- Holds a geared stepper lengthwise inside a robot's forearm, between its two side plates.
- Datum: the gearhead's front face on its axis; x forward, y sideways, z up.
- Gearhead: 35 mm square, pilot Ø22 × 2, four M3 threads 6 deep on a 26 mm square, shaft Ø8.
- Side plates: inner faces at y ±26. Each has holes for sunk M3 × 10 screws at x 3.5, z ±10.7, with 2.7 mm of plate under the head, and a hole for a Ø3 dowel standing out 3.5 mm at x 3.5, z 0. The dowels help line up the wrist's bearings.
- Belt: pulls the shaft sideways, along y, with up to 225 N at x 19.5. Motor torque is up to 1.5 N m.
- A Ø5 cable runs beneath, centred at z −22.4.
- Indoors; 200 a year.

The plates' holes at x 3.5 suggest a 7 mm plate, drilled in the middle of its edges, and that works: an M3 thread keeps 2 mm of metal on each side. I mill it from aluminium, 52 mm wide to fill the gap.

The belt's 225 N acts 16 mm ahead of the mount's middle and tries to twist it with 3.6 N m. Across 52 mm that adds about 70 N at each edge to the pull itself, and two M3 screws a side hold both easily. One pressed dowel in each edge fixes the plates' position.

The motor centres itself in a Ø22.04 bore. M3 × 12 screws from the front reach 5 mm into its 6 mm threads.

Height is 38 mm: 4.3 mm of metal beyond the motor's screw holes, and still 0.9 mm above the cable. The edge threads end about 2 mm short of those screw holes, so no thread breaks into another.

The model, in build123d:

```python
"""Motor mount, in the forearm's frame: the gearhead's front face, the brief's x 0, lies at x 116 here; y and z are the brief's."""

from functools import cache
from typing import NamedTuple
from build123d import *

SHOULDER_X, SHOULDER_Z = 72, 210  # the shoulder's axis from the foot of the waist's
UPPER_ARM = 215.5  # the shoulder's axis to the elbow's
ELBOW_OFFSET = 70  # the elbow's axis to the line about which the forearm rolls
UPPER_TILT = -1
ELBOW_TILT = 0.8
EDGE = 0.4  # broken edges and lead-ins
FIT, PRESS = 0.04, 0.01  # play of the motor's pilot, added to its bore; grip of a hole on its pressed dowel, taken off the hole
PITCH = {2: 0.4, 2.5: 0.45, 3: 0.5, 4: 0.7, 6: 1.0}  # ISO coarse
CLEARANCE = {2: 2.4, 2.5: 2.9, 3: 3.4, 4: 4.5, 6: 6.6}
HEAD = {2: 3.8, 2.5: 4.5, 3: 5.5, 4: 7}  # ISO 4762
KEY = {2: 1.5, 2.5: 2, 3: 2.5, 4: 3}
COUNTERBORE = {2.5: 4.9, 3: 6.2, 4: 7.6}
SINK = {2.5: 2.7, 3: 3.3, 4: 4.3}
PIN_PLAY, PIN_ROOM, REAM_STOCK = 0.02, 0.5, 0.2  # of a dowel in the piece that slides onto it; room beyond a dowel's tip, and beyond a reamer's; what the drill leaves on the diameter


class LeadPlug(NamedTuple):
    """A six-way plug of a motor's lead, and how far its socket stands out of the motor."""
    pitch: float
    width: float
    thick: float
    length: float
    shroud: float = 0


class Motor(NamedTuple):
    """A stepper: frame, length with any gearhead, end caps, hole square, pilot, shaft, its plug with the side that it is on, and any thread in the shaft's end."""
    side: float
    length: float
    front: float
    rear: float
    corner: float
    holes: float
    pilot: float
    pilot_h: float
    shaft: float
    shaft_l: float
    plug: LeadPlug
    plug_turn: float
    end_thread: float = 0


SMALL_PLUG = LeadPlug(1.5, 10.5, 3.4, 5)
PITCH_MOTOR = Motor(35, 60, 26, 7, 3.5, 26, 22, 2, 8, 25, SMALL_PLUG, 0)  # NEMA 14 with gearhead
FORE_Y, FORE_T = 32, 6
FORE_IN = FORE_Y - FORE_T
MOUNT_X, MOUNT_T, MOUNT_H, MOUNT_SCREW_Z = 116, 7, 38, 10.7
SHOULDER = Pos(SHOULDER_X, 0, SHOULDER_Z)
UPPER = SHOULDER * Rot(0, UPPER_TILT, 0)
ELBOW_PIN = UPPER * Pos(-UPPER_ARM, 0, 0)
ELBOW = ELBOW_PIN * Rot(0, ELBOW_TILT, 0)
FOREARM = ELBOW * Pos(0, 0, ELBOW_OFFSET)
UP = (0, 0, 1)
FAR = (0, 1, 0)
FRONT = (1, 0, 0)
BACK = (-1, 0, 0)
SIDES = (-1, 1)
HANG = (Align.CENTER, Align.CENTER, Align.MAX)


def at(x, y, z, way=UP):
    """A place whose own z points the given way."""
    return Location(Plane((x, y, z), x_dir=FAR if way[0] else FRONT, z_dir=way))


def outside(x, y, z, side):
    """A place on the near (-1) or far (1) side of a link, facing outward."""
    return at(x, side * y, z, (0, side, 0))


def square_of(place, pitch):
    return [place * Pos(u * pitch / 2, v * pitch / 2, 0) for u in SIDES for v in SIDES]


def turned(axis, *corners):
    """Revolves a section about X, Y or Z. A corner is (diameter, place along the axis), with its chamfer if it has one."""
    spots, points = [Vector(c[0] / 2, c[1]) for c in corners], []
    for k, (spot, corner) in enumerate(zip(spots, corners)):
        neighbours = spots[k - 1], spots[(k + 1) % len(spots)]
        points += [spot + (other - spot).normalized() * corner[2] for other in neighbours] if len(corner) > 2 else [spot]
    with BuildSketch({"X": Plane.YX, "Y": Plane.XY, "Z": Plane.XZ}[axis]) as section:
        Polygon(*points, align=None)
    revolve(section.sketch, getattr(Axis, axis))


def drill(places, d, depth):
    with Locations(*places):
        Cylinder(d / 2, depth, align=HANG, mode=Mode.SUBTRACT)


def seat(place, d, depth):
    """A bore for a bearing or a pilot, with its lead-in."""
    drill([place], d, depth)
    with Locations(place):
        Cone(d / 2, d / 2 + EDGE, EDGE, align=HANG, mode=Mode.SUBTRACT)


def tap(places, d, depth):
    """A blind thread; its core hole goes two pitches further."""
    drill(places, d, depth)
    drill(places, d - PITCH[d], depth + 2 * PITCH[d])


def ream(places, d, depth):
    """A blind reamed hole; the drill goes a little further."""
    drill(places, d, depth)
    drill(places, round(d - REAM_STOCK, 1), depth + PIN_ROOM)


def box(x, y, z, mode=Mode.ADD):
    """A box between two values on each axis."""
    with Locations((sum(x) / 2, sum(y) / 2, sum(z) / 2)):
        Box(*(abs(b - a) for a, b in (x, y, z)), mode=mode)


class Fasteners:
    """Copies of one size that go in together, each at its seat in a link's frame."""

    def __init__(self, piece, d, length, body, frame, seats):
        self.piece, self.d, self.length, self.body, self.frame, self.seats = piece, d, length, body, frame, seats
        first = sum(len(s.seats) for s in self.sets if s.piece == piece)
        self.names = [f"{piece}-{first + k + 1}" for k in range(len(seats))]
        self.sets.append(self)

    def places(self, frame=None, lift=0):
        shift = frame.inverse() * self.frame if frame is not None else Location()
        return [shift * s * Pos(0, 0, lift) for s in self.seats]


class Screws(Fasteners):
    """A set of socket cap screws; it also cuts their holes in the piece being built."""
    sets, kind, standard = [], "Screw", "ISO4762"

    def __init__(self, d, length, body, frame, seats):
        super().__init__(f"{self.kind} M{d}x{length}", d, length, body, frame, seats)

    def make(self):
        return make_screw(self.d, self.length)

    def clear(self, frame=None):
        drill(self.places(frame), CLEARANCE[self.d], self.length + self.d)

    def sunk(self, frame=None, d=None):
        self.clear(frame)
        drill(self.places(frame, 3 * self.d), d or COUNTERBORE[self.d], 3 * self.d)

    def tapped(self, frame=None):
        tap(self.places(frame), self.d, self.length + 1.5 * PITCH[self.d])

    def tapped_through(self, frame=None):
        drill(self.places(frame), self.d, self.length + self.d)

    @classmethod
    def copies(cls, d, length):
        return [s.frame * place * s.make() for s in cls.sets if (s.kind, s.d, s.length) == (cls.kind, d, length) for place in s.seats]


class Pins(Fasteners):
    """A set of dowels, pressed that deep into their host, on whose face the seats lie; it also cuts their holes in the piece being built."""
    sets = []

    def __init__(self, d, length, depth, host, body, frame, seats):
        super().__init__(f"Dowel {d}x{length}", d, length, body, frame, seats)
        self.depth, self.host, self.out = depth, host, length - depth

    def pressed(self, frame=None):
        ream(self.places(frame), self.d - PRESS, self.depth)

    def sliding(self, frame=None):
        ream(turned_over(self.places(frame)), self.d + PIN_PLAY, self.out + PIN_ROOM)

    @staticmethod
    def copies(d, length):
        return [s.frame * place * make_dowel(d, length) for s in Pins.sets if (s.d, s.length) == (d, length) for place in s.places(lift=-s.depth)]


PITCH_MOTOR_AT = at(MOUNT_X, 0, 0, FRONT)


def turned_over(places):
    return [place * Rot(180, 0, 0) for place in places]


FORE_MOUNT_SCREWS = {side: Screws(3, 10, "forearm", FOREARM, [outside(MOUNT_X + MOUNT_T / 2, FORE_Y - SINK[3], k * MOUNT_SCREW_Z, side) for k in SIDES]) for side in SIDES}
PITCH_MOTOR_SCREWS = Screws(3, 12, "forearm", FOREARM, square_of(PITCH_MOTOR_AT * Pos(0, 0, MOUNT_T), PITCH_MOTOR.holes))
MOUNT_PINS = {side: Pins(3, 8, 4.5, "Motor mount", "forearm", FOREARM, [outside(MOUNT_X + MOUNT_T / 2, FORE_IN, 0, side)]) for side in SIDES}


@cache
def make_screw(d, length):
    with BuildPart() as screw:
        turned("Z", (0, -length), (d, -length, 0.12 * d), (d, 0), (HEAD[d], 0), (HEAD[d], d, 0.1 * d), (0, d))
        with BuildSketch(Plane.XY.offset(d)):
            RegularPolygon(KEY[d] / 2, 6, major_radius=False)
        extrude(amount=-0.55 * d, mode=Mode.SUBTRACT)
    return screw.part


@cache
def make_dowel(d, length):
    with BuildPart() as pin:
        turned("Z", (0, 0), (d, 0, 0.1 * d), (d, length, 0.1 * d), (0, length))
    return pin.part


with BuildPart() as mount:
    box((MOUNT_X, MOUNT_X + MOUNT_T), (-FORE_IN, FORE_IN), (-MOUNT_H / 2, MOUNT_H / 2))
    seat(at(MOUNT_X, 0, 0, BACK), PITCH_MOTOR.pilot + FIT, MOUNT_T)
    PITCH_MOTOR_SCREWS.clear()
    for side in SIDES:
        FORE_MOUNT_SCREWS[side].tapped()
        MOUNT_PINS[side].pressed()

result = mount.part
```
